A driven wheel on an indoor load carrier needs a running surface 160 mm in diameter and 60 mm wide, fixed for good to an aluminium rim. From either edge the rim is 140 mm across for 2 mm, then rises over the next 3.5 mm to a land of 145 mm. The wheel carries 4000 N at up to 1.68 m/s on wet-mopped concrete and passes 51 N m in starts and stops; because the vehicle steers by wheel speed alone, the surface also scrubs sideways. Production is 800 a year.

TPU of 90 Shore A is injected straight round the primed rim, so bonding and shaping are one step.

The rim's raised land leaves 7.5 mm of material under the crown and 6 mm at the edges. The edges hook down beside the land by 2.5 mm, so side scrub meets a shoulder as well as the bond. Drive torque enters through the contact patch: 51 N m at 72.5 mm radius is 703 N over some 22 x 38 mm, or about 0.8 MPa on the bond.

The crown is flat for 38 mm. Each shoulder falls 4 mm over 11 mm in an arc that leaves the crown without a corner, so no sharp edge digs in when the wheel turns on the spot. Under full load I expect about 0.8 mm of squash, which makes a patch some 22 mm long and a mean pressure near 5 MPa. Heat and wear in steady running have to be tested.

The model, in FreeCAD:

```python
"""Tread."""

import math

import FreeCAD as App
import Part
from FreeCAD import Vector

TYRE_D, TYRE_W, SHOULDER_W, SHOULDER_DROP = 160, 60, 11, 4
RIM_D = 140
RIM_LAND_D, RIM_EDGE_W, RIM_RAMP_W = 145, 2, 3.5  # the tread is keyed over this raised land, which has a knurled band

LAND_AT = RIM_EDGE_W + RIM_RAMP_W
RIM_BED = [(RIM_D, 0), (RIM_D, RIM_EDGE_W), (RIM_LAND_D, LAND_AT), (RIM_LAND_D, TYRE_W - LAND_AT), (RIM_D, TYRE_W - RIM_EDGE_W), (RIM_D, TYRE_W)]

crown, side = TYRE_D / 2, TYRE_D / 2 - SHOULDER_DROP

# each shoulder is an arc tangent to the crown
shoulder_r = (SHOULDER_W**2 + SHOULDER_DROP**2) / (2 * SHOULDER_DROP)
half_angle = math.asin(SHOULDER_W / shoulder_r) / 2
mid_x = crown - shoulder_r * (1 - math.cos(half_angle))
mid_z = SHOULDER_W - shoulder_r * math.sin(half_angle)

bottom, top = Vector(side, 0, 0), Vector(side, 0, TYRE_W)
crown_bottom, crown_top = Vector(crown, 0, SHOULDER_W), Vector(crown, 0, TYRE_W - SHOULDER_W)

bed = Part.makePolygon([bottom] + [Vector(d / 2, 0, z) for d, z in RIM_BED] + [top])
profile = Part.Wire(bed.Edges + [
    Part.Arc(top, Vector(mid_x, 0, TYRE_W - mid_z), crown_top).toShape(),
    Part.LineSegment(crown_top, crown_bottom).toShape(),
    Part.Arc(crown_bottom, Vector(mid_x, 0, mid_z), bottom).toShape(),
])
tread = Part.Face(profile).revolve(Vector(0, 0, 0), Vector(0, 0, 1), 360)

result = tread
Part.show(result)
```
